Each of seven varistors in a surge protective device needs a contact blade that carries a 100 kA, 8/20 µs surge (1.2e5 A²s), or a short until the fuse in series has cleared it (within 4e5 A²s), and, once its solder melts at 138 °C, lifts 2.2 mm unaided; that makes 21,000 a year. Heights y are from the circuit board's top and depths z from a plastic frame's running face: the blade's foot enters a 14.9 x 0.9 mm slot in the 2 mm board, its root lies on the frame at z 5.2 up to y 8, over two 1.5 mm pegs 12 mm apart at y 4, and its tip is soldered to an electrode 12 mm wide, y 29.5 to 37.5 and z -0.3, in a 16 mm wide window. A shutter leans on its side edge with 6 N and later runs beneath it, with a rail 4.9 mm high that reaches y 14.3, while a case rib stands at z 5.8 above the root.

This part is conductor and spring at once. Lifting 2.2 mm at the joint's near end, 22 mm from the frame's edge, takes about 1.5 x 138,000 x 0.5 x 2.2 / 22² = 470 MPa, more than hard copper's yield of about 300. I therefore use mill-hardened beryllium copper, 0.5 mm. A progressive die suits 21,000 a year, and tin helps both solder joints.

- **Width.** At 14 mm it clears the window by 1 mm a side. The root widens to 17 mm, so 6.8 mm² remains beside the 1.7 mm peg holes. At 48% of copper's conductivity a surge warms it there by 1.2e5 / 6.8² x 0.005 / 0.48 = 27 K. The root's shoulders also rest on the board.
- **Knee.** It lies at y 15, just past the shutter's rail, which needs the blade still at z 5.2. Soldered down, the blade has 20° there, and one formed to that shape would not lift at all. The die therefore bends the knee to 12° only, and the lower bend to 20°, and the program draws the blade so. The slope is 16.1 mm long, so its lower end then lifts by 16.1 x (sin 20° - sin 12°) = 2.2 mm.
- **Tip.** Once the blade is pressed down and soldered, a 20° slope leads down to a flat about 6.6 mm long. Over the electrode's 12 mm that is 79 mm² of solder, so the shutter's 6 N shears it at only 0.08 MPa. The blade's own spring pulls on it with 3 x 138,000 x (14 x 0.5³ / 12) x 2.2 / 22³ = 12 N, which adds 0.16 MPa on average, and more at the joint's near end.

The part in build123d (millimetres):

```python
"""Blade. A leaf that is sprung down on the varistor's pad, and held there by solder that melts at 138 C.
It is drawn as the die forms it, with 12 degrees at the knee; soldered down, it has 20.
Its 6.8 mm2 of C17510 strip (48% IACS) warm by 27 K in a 100 kA surge, and by 90 K before the fuse has cleared a short."""

from math import radians, tan
from build123d import *

PAD_SINK = 0.3
FRAME_BASE = 8
FRAME_FRONT = 5.2
LEG_T = 0.5
LEG_L = 3.5
LEG_LEAD = 1
BLADE_X, BLADE_W, BLADE_ROOT, BLADE_KNEE, BLADE_TIP, BLADE_ANGLE, BLADE_R = -9, 14, 17, 15, 37, 20, 1
BLADE_EDGE = [(BLADE_W / 2 - LEG_LEAD, -LEG_L), (BLADE_W / 2, LEG_LEAD - LEG_L), (BLADE_W / 2, 0),
              (BLADE_ROOT / 2, 0), (BLADE_ROOT / 2, FRAME_BASE), (BLADE_W / 2, FRAME_BASE)]  # the wide root makes up for the peg holes
BLADE_HEEL = BLADE_KNEE + (FRAME_FRONT + PAD_SINK) / tan(radians(BLADE_ANGLE))  # as soldered, like the angle and the tip
BLADE_FREE = 8  # degrees that the knee opens when the solder lets go; 0 draws the blade as soldered
FREE_HEEL, FREE_TIP = [tuple((Pos(BLADE_KNEE, FRAME_FRONT) * Rot(0, 0, BLADE_FREE) * Pos(y - BLADE_KNEE, -PAD_SINK - FRAME_FRONT)).position)
                       for y in (BLADE_HEEL, BLADE_TIP)]
PEGS = [(BLADE_X + x, FRAME_BASE / 2) for x in (-6, 6)]
PEG_HOLE = 1.7

with BuildPart() as blade:
    with BuildSketch(Plane.YZ.offset(BLADE_X)):
        with BuildLine() as under:
            Polyline((-LEG_L, FRAME_FRONT), (BLADE_KNEE, FRAME_FRONT), FREE_HEEL, FREE_TIP)
            fillet(under.vertices().sort_by_distance((BLADE_KNEE, FRAME_FRONT))[0], BLADE_R)
            fillet(under.vertices().sort_by_distance(FREE_HEEL)[0], BLADE_R + LEG_T)
            offset(amount=LEG_T, side=Side.LEFT)
        make_face()
    extrude(amount=BLADE_ROOT / 2, both=True)
    with BuildSketch(Pos(BLADE_X, 0, FRAME_FRONT)):
        edge = [*BLADE_EDGE, (BLADE_W / 2, BLADE_TIP + 1)]  # the free tip reaches 0.6 further than the soldered one
        Polygon(*edge, *[(-x, y) for x, y in reversed(edge)], align=None)
    extrude(amount=2 * FRAME_FRONT, both=True, mode=Mode.INTERSECT)
    with Locations(PEGS):
        Hole(PEG_HOLE / 2)

result = blade.part
```
